- Job: turns the user's horn on a micro servo, drives its position sensor and limits its travel.
- Datum: underside of the gear on its axis, z up, mm; +x points to the driving pinion.
- Pinion: 10 teeth, module 0.3, shift 0.3, 5.8 away, up to z 3.4. Reduction 28:10, backlash 0.03.
- Sensor shaft: Ø1, up to z 3.0, with a flat 0.25 off the axis from z 0.8, facing +x at mid-travel; it is the gear's lower support and must not slip.
- Stands on a gear end Ø3.12. The driving pinion's own wheel, Ø9.4, turns beneath, its top at z −0.25.
- Case: room Ø9.3, ceiling z 4.4, bearing Ø4.98 from there to 5.55. Two ledges, z 3.6 to 4.4, outside radius 2.9, have stop faces at ±75° from +x. Travel is 90° each way.
- Horn: 21-tooth spline, Ø4.8 over Ø4.3, to z 8.7, with a centre screw.
- Loads: 12 N at 10 mm (0.12 N m) at stall; 30 N thumb push.
- 500,000 a year.

One acetal moulding joins wheel, stop, journal and spline, so no joint carries the 0.12 N m. Acetal also keeps its strength when damp.

The 28-tooth wheel is 9.03 mm across with a 3.4 mm face. Its mesh never uses the side facing −x, so a 30° stop tab stands there, reaching a radius of 4.5 mm. It meets the ledges over 1.6 x 0.65 mm: 32 N, or 31 MPa.

A 5.6 mm shoulder takes an upward pull, 0.15 mm below the ceiling. The 4.9 mm journal has 0.08 mm of play.

The D-shaped bore bears on the shaft all round, and its flat is 0.02 mm tight to remove slack from the sensor. It runs 0.5 mm past the shaft, so the thumb push goes into the gear below. The bore sees an estimated 63 MPa at stall, near yield; that is the part's weak spot.

Three hollows 1.5 mm deep thin the section between hub and rim, with gate wells in the spokes between. The horn screw gets a 1.3 mm pilot, 4 mm deep.

CAD program (build123d, mm):

```python
"""Output gear."""

import math
from build123d import *

HIGH_SEAM = 14.6
THIN_WALL = 0.9  # of the case, over the output gear
SHAFT_GAP = 5.8
MOTOR_GAP = 5.7
BOSS_TOP = 24.3
RIB_HEIGHT = 0.25
BOSS_UNDER = BOSS_TOP - THIN_WALL
PRESSURE_ANGLE = 20
STAGES = [
    (0.175, MOTOR_GAP, 0.045, 11, 0.55, 2.42, 55, 9.1, 9.6, 0.7),  # motor to first gear, dry as moulded, with room for nylon to swell
    (0.18, SHAFT_GAP, 0.02, 12, 0.35, 2.58, 52, 9.14, 9.68, 0.9),  # first to second gear
    (0.25, SHAFT_GAP, 0.025, 10, 0.45, 3.12, 36, 8.66, 9.4, 1.8),  # second to third gear
    (0.3, SHAFT_GAP, 0.03, 10, 0.3, 3.74, 28, 8.05, 9.03, 3.4),  # third gear to output
]
MODULE, CENTRES, BACKLASH, PINION_TEETH, SHIFT, PINION_D, WHEEL_TEETH, FORM_D, WHEEL_D, FACE = zip(*STAGES)
WHEEL_GAP, END_FLOAT = (0.2, 0.3, 0.25, 0.25), 0.15  # under each wheel; over the gears of each shaft
WHEEL_Z = [HIGH_SEAM + sum(WHEEL_GAP[:k + 1]) + sum(FACE[:k]) for k in range(4)]
SHAFT_D, LEAD_IN = 1, 0.15
GATES, GATE_R, GATE_WELL_D, GATE_MOUTH_D = 3, 2.2, 1.1, 1.4  # wells that sink the gate marks under each wheel
GATE_WELL = (0.3, 0.35, 0.4, 0.4)  # their depth in each wheel: a torn gate clears what lies beneath it
SPLINE_TEETH, SPLINE_D, SPLINE_ROOT_D, SPLINE_TOP, SPLINE_LAND = 21, 4.8, 4.3, 27.7, 0.2
JOURNAL_D, JOURNAL_TOP = 4.9, BOSS_TOP + RIB_HEIGHT
HORN_PILOT_D, HORN_PILOT_DEPTH = 1.3, 4
SHOULDER_D, TAB_R, TAB_ANGLE = 5.6, 4.5, 30
TAB_TOP = BOSS_UNDER - END_FLOAT
CORING_R, CORING_ANGLE, CORING_DEPTH = (1.6, 2.8), 70, 1.5
KEY_DEPTH, KEY_ROUND, KEY_FLAT = 3, 1.2, 0.25  # the shaft's reach into the bore; the round mouth; the flat's distance from the axis
KEY_RELIEF = 0.5  # the bore runs on past the shaft, which so takes no thrust
KEY_BORE, GRIP = SHAFT_D, 0.02  # the D-bore bears on the shaft all round; its flat is tight by so much; both held to 0.01
UP = (Align.CENTER, Align.CENTER, Align.MIN)
DOWN = (Align.CENTER, Align.CENTER, Align.MAX)


def level(z):
    return Plane.XY.offset(z)


def polar(radius, degrees):
    return radius * math.cos(math.radians(degrees)), radius * math.sin(math.radians(degrees))


def sector(inner, outer, start, end):
    """Part of a ring, between two angles."""
    with BuildSketch(mode=Mode.PRIVATE) as sketch:
        with BuildLine():
            for radius in (inner, outer):
                CenterArc((0, 0), radius, start, end - start)
            for angle in (start, end):
                Line(polar(inner, angle), polar(outer, angle))
        make_face()
    return sketch.sketch


def involute(angle):
    return math.tan(angle) - angle


def base_radius(stage, teeth):
    return MODULE[stage] * teeth / 2 * math.cos(math.radians(PRESSURE_ANGLE))


def gear_outline(stage, teeth, shift, form_r, tip_r):
    """Involute flanks from the form circle to the tip, joined by tangent arcs; the first tooth points along +x."""
    pressure, base_r, step = math.radians(PRESSURE_ANGLE), base_radius(stage, teeth), 2 * math.pi / teeth
    half_tooth = (math.pi / 2 + 2 * shift * math.tan(pressure) - BACKLASH[stage] / 2 / MODULE[stage]) / teeth + involute(pressure)
    foot, tip = (math.acos(base_r / radius) for radius in (form_r, tip_r))
    flank = [(base_r / math.cos(a), half_tooth - involute(a)) for a in (foot + (tip - foot) * k / 7 for k in range(8))]
    centre = foot + step / 2 - flank[0][1]
    root_r = base_r * (1 / math.cos(centre) - math.tan(centre) + math.tan(foot))

    def point(radius, angle):
        return polar(radius, math.degrees(angle))

    with BuildSketch(mode=Mode.PRIVATE) as sketch:
        with BuildLine():
            for middle in (k * step for k in range(teeth)):
                rising = [point(r, middle - half) for r, half in flank]
                falling = [point(r, middle + half) for r, half in reversed(flank)]
                Spline(*rising)
                ThreePointArc(rising[-1], point(tip_r, middle), falling[0])
                Spline(*falling)
                ThreePointArc(falling[-1], point(root_r, middle + step / 2), point(form_r, middle + step - flank[0][1]))
        make_face()
    return sketch.sketch


def wheel_outline(stage):
    """The wheel's shift makes up the centre distance."""
    teeth, pressure = PINION_TEETH[stage] + WHEEL_TEETH[stage], math.radians(PRESSURE_ANGLE)
    working = math.acos(base_radius(stage, teeth) / CENTRES[stage])
    both = teeth * (involute(working) - involute(pressure)) / (2 * math.tan(pressure))
    return gear_outline(stage, WHEEL_TEETH[stage], both - SHIFT[stage], FORM_D[stage] / 2, WHEEL_D[stage] / 2)


def gate_wells(stage):
    with BuildPart(mode=Mode.PRIVATE) as wells:
        with PolarLocations(GATE_R, GATES):
            Cone(GATE_MOUTH_D / 2, GATE_WELL_D / 2, GATE_WELL[stage], align=UP)
    return wells.part


shoulder, journal, top = (z - WHEEL_Z[3] for z in (TAB_TOP, JOURNAL_TOP, SPLINE_TOP))
step, land = 360 / SPLINE_TEETH, math.degrees(SPLINE_LAND / SPLINE_D)
with BuildPart() as gear:
    # Wheel, thrust shoulder and the stop tab on the side that never meshes
    extrude(wheel_outline(3), FACE[3], dir=(0, 0, 1))
    Cylinder(SHOULDER_D / 2, shoulder, align=UP)
    extrude(sector(JOURNAL_D / 2, TAB_R, 180 - TAB_ANGLE / 2, 180 + TAB_ANGLE / 2), shoulder, dir=(0, 0, 1))
    Cylinder(JOURNAL_D / 2, journal, align=UP)
    # Horn spline with a lead-in, and the pilot for the horn screw
    with BuildPart():
        with BuildSketch(level(journal)):
            tooth = ((SPLINE_D, -land), (SPLINE_D, land), (SPLINE_ROOT_D, step / 2 - land / 2), (SPLINE_ROOT_D, step / 2 + land / 2))
            Polygon(*[polar(d / 2, k * step + angle) for k in range(SPLINE_TEETH) for d, angle in tooth], align=None)
        extrude(amount=top - journal)
        with Locations((0, 0, top)):
            Cone(SPLINE_D / 2 - LEAD_IN + top, SPLINE_D / 2 - LEAD_IN, top, align=DOWN, mode=Mode.INTERSECT)
    with Locations((0, 0, top)):
        Cylinder(HORN_PILOT_D / 2, HORN_PILOT_DEPTH, align=DOWN, mode=Mode.SUBTRACT)
    # Hollows between hub and rim, and the gates' wells in the spokes
    with BuildSketch():
        with PolarLocations(0, GATES, 180 / GATES):
            add(sector(*CORING_R, -CORING_ANGLE / 2, CORING_ANGLE / 2))
    extrude(amount=CORING_DEPTH, mode=Mode.SUBTRACT)
    add(gate_wells(3), mode=Mode.SUBTRACT)
    # D-bore for the potentiometer's shaft, which is the gear's lower support; the mouth and the flat have a lead-in
    bore_top = KEY_DEPTH + KEY_RELIEF
    Cylinder(KEY_BORE / 2, bore_top, align=UP, mode=Mode.SUBTRACT)
    with BuildPart() as key:
        with Locations((KEY_FLAT - GRIP, 0, KEY_ROUND)):
            Box(KEY_BORE / 2, KEY_BORE, bore_top - KEY_ROUND, align=(Align.MIN, Align.CENTER, Align.MIN))
        chamfer(key.edges().group_by(Axis.Z)[0].sort_by(Axis.X)[0], LEAD_IN)
    Cone((KEY_BORE + LEAD_IN) / 2, KEY_BORE / 2, LEAD_IN, align=UP, mode=Mode.SUBTRACT)

result = gear.part
```
